This body carries 24 tubes in a fixed-angle microcentrifuge rotor at 13,200 rpm, with 14,000 x g or more at every tip; tubes weigh 3.75 g and are 10.8 mm across and 39 to 40.6 long, with 13 x 1.2 rims. Heights count from the gauge plane of the shaft's cone (16 mm there, 40 degrees included, narrowing upward to an 8 mm stud): a 4 x 24 cross pin is centred at 7, a loose 16 x 1.6 washer bears at 22.4, the nut on it is 15.5 across for 3.5 mm and then 17.6, and it lifts 3 mm to an 18 x 1 circlip with inverted lugs, in a DIN 472 groove, with its underside at 36.5, while a 129 mm lid edge sits at 34.6. Allow 195 mm across, 0.95 kg, a third of yield, 4,200 N from the nut, ethanol and 121 C steam, at 5,000 a year.

Spinning metal sets the stress: a free aluminium ring at 86.5 mm radius already carries 40 MPa. 7075-T6 gives the strength within the mass, and a die forging avoids both casting pores and a 2.7 kg disc turned mostly to chips.

- **Bores:** 24 in one row at 45 degrees, 11 mm across, 39.4 deep. Tubes hang by their rims, with tips at 82 mm or more, about 16,000 x g. Ball ends leave 1.5 mm of wall inside a 173 mm skirt; flat ends would break through.
- **Underside:** hollow, with a 6 mm web and fillets of 4 mm at the hub and 8 mm at the ring. Filled in, it would add about 0.55 kg.
- **Hub:** the pin's slot is closed at both ends, so above its lead-in 3.9 mm of unbroken ring resists the cone's spreading force.
- **Boss:** bored 18 mm for the nut. The washer's recess is 4 mm deep, more than the nut's lift, so the washer cannot leave it.

Turning, milling and reaming follow the forging, then black anodising.

The model, in CadQuery:

```python
"""Rotor body. Its foot stands on z = 0; the gauge plane of the shaft's cone is at z = 1 (HUB_Z), so heights here are 1 mm more than in the brief."""

from math import cos, radians, sin, tan
import cadquery as cq

PLACES = 24
TUBE_ANGLE = 45
BORE_D = 11
BORE_LEAD = 0.35  # 0.6 at the sides, where the band rises; it leaves a land all round for the tube's rim
BORE_DEPTH = 39.4  # to the tip of its ball end: every tube hangs by its rim, and at speed the long ones settle in the ball
BALL_END = BORE_DEPTH - BORE_D / 2  # depth of the ball's centre
MOUTH_R, MOUTH_Z = 55.5, 32
SIN, COS = sin(radians(TUBE_ANGLE)), cos(radians(TUBE_ANGLE))
SKIRT_R, SKIRT_ANGLE, SKIRT_FILLET = 86.5, 53, 3
SHOULDER_R, SHOULDER_Z, SHOULDER_FILLET = 67.8, 36, 0.8
RIM_R, RIM_WALL, RIM_Z = 66.3, 1.7, 39
GUTTER_Z, GUTTER_FILLET = 35.6, 1  # takes the edge of the lid
BAND_WIDTH = 14.5
FLOOR_Z, FLOOR_FILLET = 20.5, 4
BOSS_R, BOSS_Z, HUB_EDGE = 11.5, 40.5, 0.8
FLARE_R, FLARE_Z, FLARE_FILLET = 14, 27, 3
EDGE = 0.4
RING_UNDER = 8.5  # from a bore's axis to the underside of the tube ring
FOOT_FILLET = 6
WEB_Z, WEB_FILLET = 14.5, 8
HUB_R, HUB_Z, HUB_FILLET = 18, 1, 4
CONE_D, CONE_ANGLE = 16, 40  # at the mouth, and included angle
SHAFT_HOLE_D = 10  # above its pin the shaft is a stud of 8, which stretches and keeps the nut tight
STUD_IN = 8  # of the shaft's stud in the tightened nut
PIN_IN = STUD_IN + 1  # of the shaft's 4 mm drive pin in its slot: while the hub stands on the pin, the stud can't reach the nut
SLOT_W, SLOT_DEPTH, SLOT_FILLET, SLOT_LEAD = 4.2, PIN_IN + 0.5, 1, 0.8
PIN_L = 24  # the slot ends round just past the pin, and an unbroken ring of the hub holds the cone's spreading force
SLOT_TURN = -1.5 * 360 / PLACES  # in line with two opposite bores
POCKET_D = 18
POCKET_Z = 23.4  # its floor
GROOVE_D, GROOVE_W, GROOVE_Z = 19, 1.1, 37.5  # DIN 472 groove for a bore of 18
NUT_LIFT = 3  # then the collar meets the circlip, and the thread that is still engaged jacks the rotor off its cone
WASHER_D = 16
RECESS_D, RECESS_H = WASHER_D + 0.3, NUT_LIFT + 1  # deeper than the nut lifts, so the washer stays in it upside down


def on_ring(along, above):
    """(r, z) of a point of the tube ring: along a bore from its mouth, and above its axis."""
    return MOUTH_R + along * SIN + above * COS, MOUTH_Z - along * COS + above * SIN


def ring_r(above, z):
    """Radius at height z of a cone that runs parallel to the bores."""
    r0, z0 = on_ring(0, above)
    return r0 + (z0 - z) * SIN / COS


CREST, BAND_FOOT = on_ring(0, BAND_WIDTH / 2), on_ring(0, -BAND_WIDTH / 2)
SKIRT_Z = SHOULDER_Z - (SKIRT_R - SHOULDER_R) * tan(radians(SKIRT_ANGLE))
CONE_Z = HUB_Z + (CONE_D - SHAFT_HOLE_D) / 2 / tan(radians(CONE_ANGLE / 2))
SEAT = [(SHAFT_HOLE_D / 2, CONE_Z, 0), (CONE_D / 2, HUB_Z, HUB_EDGE)]
HUB = [(HUB_R, HUB_Z, HUB_EDGE), (HUB_R, WEB_Z, HUB_FILLET)]
HOLLOW = [(ring_r(-RING_UNDER, WEB_Z), WEB_Z, WEB_FILLET), (ring_r(-RING_UNDER, 0), 0, FOOT_FILLET)]
FOOT = [(SKIRT_R, 0, FOOT_FILLET)]
SKIRT = [(SKIRT_R, SKIRT_Z, SKIRT_FILLET), (SHOULDER_R, SHOULDER_Z, EDGE), (RIM_R, SHOULDER_Z, SHOULDER_FILLET), (RIM_R, RIM_Z, EDGE)]
GUTTER = [(RIM_R - RIM_WALL, RIM_Z, EDGE), (RIM_R - RIM_WALL, GUTTER_Z, GUTTER_FILLET), (ring_r(BAND_WIDTH / 2, GUTTER_Z), GUTTER_Z, GUTTER_FILLET)]
BOWL = [(*CREST, EDGE), (*BAND_FOOT, EDGE), (BAND_FOOT[0], FLOOR_Z, FLOOR_FILLET)]
BOSS = [(FLARE_R, FLOOR_Z, FLARE_FILLET), (BOSS_R, FLARE_Z, FLARE_FILLET), (BOSS_R, BOSS_Z, HUB_EDGE)]
POCKET = [
    (POCKET_D / 2, BOSS_Z, EDGE),
    (POCKET_D / 2, POCKET_Z + RECESS_H + (POCKET_D - RECESS_D) / 2, 0),
    (RECESS_D / 2, POCKET_Z + RECESS_H, 0),
    (RECESS_D / 2, POCKET_Z, 0),
    (SHAFT_HOLE_D / 2, POCKET_Z, 0),
]
SLOT = [
    (0, HUB_Z, 0),
    (SLOT_W / 2 + SLOT_LEAD, HUB_Z, 0),
    (SLOT_W / 2, HUB_Z + SLOT_LEAD, 0),
    (SLOT_W / 2, HUB_Z + SLOT_DEPTH, SLOT_FILLET),
    (0, HUB_Z + SLOT_DEPTH, 0),
]


def section(corners):
    """A half section from its corners (r, z, fillet)."""
    points = [corner[:2] for corner in corners]
    sketch = cq.Sketch().polygon(points + points[:1])
    for r, z, radius in corners:
        if radius:
            sketch = sketch.vertices(cq.selectors.NearestToPointSelector((r, z, 0))).fillet(radius).reset()
    return sketch


def bore_mouths():
    """The middle of each mouth, with z pointing out of the bore."""
    mouth = cq.Location((MOUTH_R, 0, MOUTH_Z)) * cq.Location((0, 0, 0), (0, 1, 0), -TUBE_ANGLE)
    return [cq.Location((0, 0, 0), (0, 0, 1), (place + 0.5) * 360 / PLACES) * mouth for place in range(PLACES)]


r = BORE_D / 2
tube_bore = (
    cq.Workplane("XZ")
    .moveTo(0, -BORE_DEPTH)
    .threePointArc((r * sin(radians(45)), -BALL_END - r * cos(radians(45))), (r, -BALL_END))
    .lineTo(r, -BORE_LEAD)
    .lineTo(r + 2 * BORE_LEAD, BORE_LEAD)
    .lineTo(0, BORE_LEAD)
    .close()
    .revolve(360, (0, 0), (0, 1))
)
slot_end = cq.Workplane("XZ").placeSketch(section(SLOT)).revolve(360, (0, 0), (0, 1))
slot = (
    cq.Workplane("YZ")
    .placeSketch(section(SLOT))
    .extrude(PIN_L / 2, both=True)
    .mirror("XZ", union=True)
    .rotate((0, 0, 0), (0, 0, 1), SLOT_TURN)
)
groove = cq.Workplane("XY", origin=(0, 0, GROOVE_Z)).circle(GROOVE_D / 2).extrude(GROOVE_W)

body = (
    cq.Workplane("XZ")
    .placeSketch(section(SEAT + HUB + HOLLOW + FOOT + SKIRT + GUTTER + BOWL + BOSS + POCKET))
    .revolve(360, (0, 0), (0, 1))
    .cut(groove)
    .cut(slot)
)
for angle in (SLOT_TURN, SLOT_TURN + 180):
    body = body.cut(slot_end.translate((PIN_L / 2, 0, 0)).rotate((0, 0, 0), (0, 0, 1), angle))
body = body.cut(cq.Compound.makeCompound([tube_bore.val().moved(mouth) for mouth in bore_mouths()]))

result = body
```
